The status lamp on top of our hull crawler gets hit by hoses and boots. Cover it, but let the crew see from any side whether it is lit.

The lamp stands on a flat lid, 34 mm across and 34 mm high. Round its axis the lid has four M3 threads, 27 mm each way in x and y; button-head screws of 10 mm go in from above and may reach 4 mm into the lid. The nearest other screw head, 7 mm across, is centred at x -42, y 11.

The crawler works upright, on its side and overhead, so water must run out in every position. Sun, salt spray, paint chips. 150 a year, in white.

The slots open upward and the base openings downward, so a mould of two plain halves could make this dome, but 150 a year doesn't justify even that. I print it in PA12 powder: tough, naturally white, and translucent enough in a thin wall to glow. Sun yellows bare PA12 and makes it brittle in time, so the guard gets a clear UV-blocking lacquer after printing, and is replaced once it yellows or cracks.

The dome is 66 mm across and 43 mm high with a 3 mm wall, so it clears the lamp by 13 mm round the side and 6 mm on top. A knock can bend it without reaching the lamp. The top edge is rounded to 15 mm, so that hoses slide off.

Six slots, 1.4 mm wide, run up the sides and over the top and show the light directly. Four openings at the base, 22 mm wide and 5 mm high, and a 5 mm hole in the crown drain it whichever way it hangs.

Four feet, 6 mm thick, take the screws and leave them 4 mm in the lid. Flutes of 12.5 mm above them let the driver in. The feet reach 32 mm in x and y, clear of the neighbouring screw.

The model, in CadQuery:

```python
"""Light guard."""

import cadquery as cq

CLEAR = {3: 3.4, 4: 4.5, 5: 5.5, 6: 6.6, 8: 9}
GUARD_D = 66
GUARD_H = 43
GUARD_SCREW = 27
GUARD_SLOTS = 6
GUARD_FOOT = 6

shell = cq.Workplane("XY").circle(GUARD_D / 2).extrude(GUARD_H).faces(">Z").edges().fillet(15)
feet = (
    cq.Workplane("XY")
    .rarray(2 * (GUARD_SCREW - 5), 2 * (GUARD_SCREW - 5), 2, 2)
    .rect(20, 20)
    .extrude(GUARD_FOOT)
    .edges("|Z")
    .fillet(4)
)
room = (
    cq.Workplane("XY")
    .circle(GUARD_D / 2 - 3)
    .extrude(GUARD_H - 3)
    .faces(">Z")
    .edges()
    .fillet(12)
)
slots = (
    cq.Workplane("XY", origin=(0, 0, 16))
    .polarArray(14, 30, 360, GUARD_SLOTS)
    .rect(GUARD_D, 1.4, centered=(False, True))
    .extrude(GUARD_H)
)
guard = shell.union(feet).cut(room).cut(slots)

for size in ((22, 2 * GUARD_D), (2 * GUARD_D, 22)):
    guard = guard.cut(cq.Workplane("XY").rect(*size).extrude(GUARD_FOOT - 1))

top_hole = cq.Workplane("XY", origin=(0, 0, GUARD_H)).circle(5 / 2).extrude(-5)
screws = (
    cq.Workplane("XY")
    .rarray(2 * GUARD_SCREW, 2 * GUARD_SCREW, 2, 2)
    .circle(CLEAR[3] / 2)
    .extrude(GUARD_FOOT)
)
# flutes for the driver
flutes = (
    cq.Workplane("XY", origin=(0, 0, GUARD_FOOT))
    .rarray(2 * GUARD_SCREW, 2 * GUARD_SCREW, 2, 2)
    .circle(12.5 / 2)
    .extrude(GUARD_H)
)

result = guard.cut(top_hole).cut(screws).cut(flutes)
```
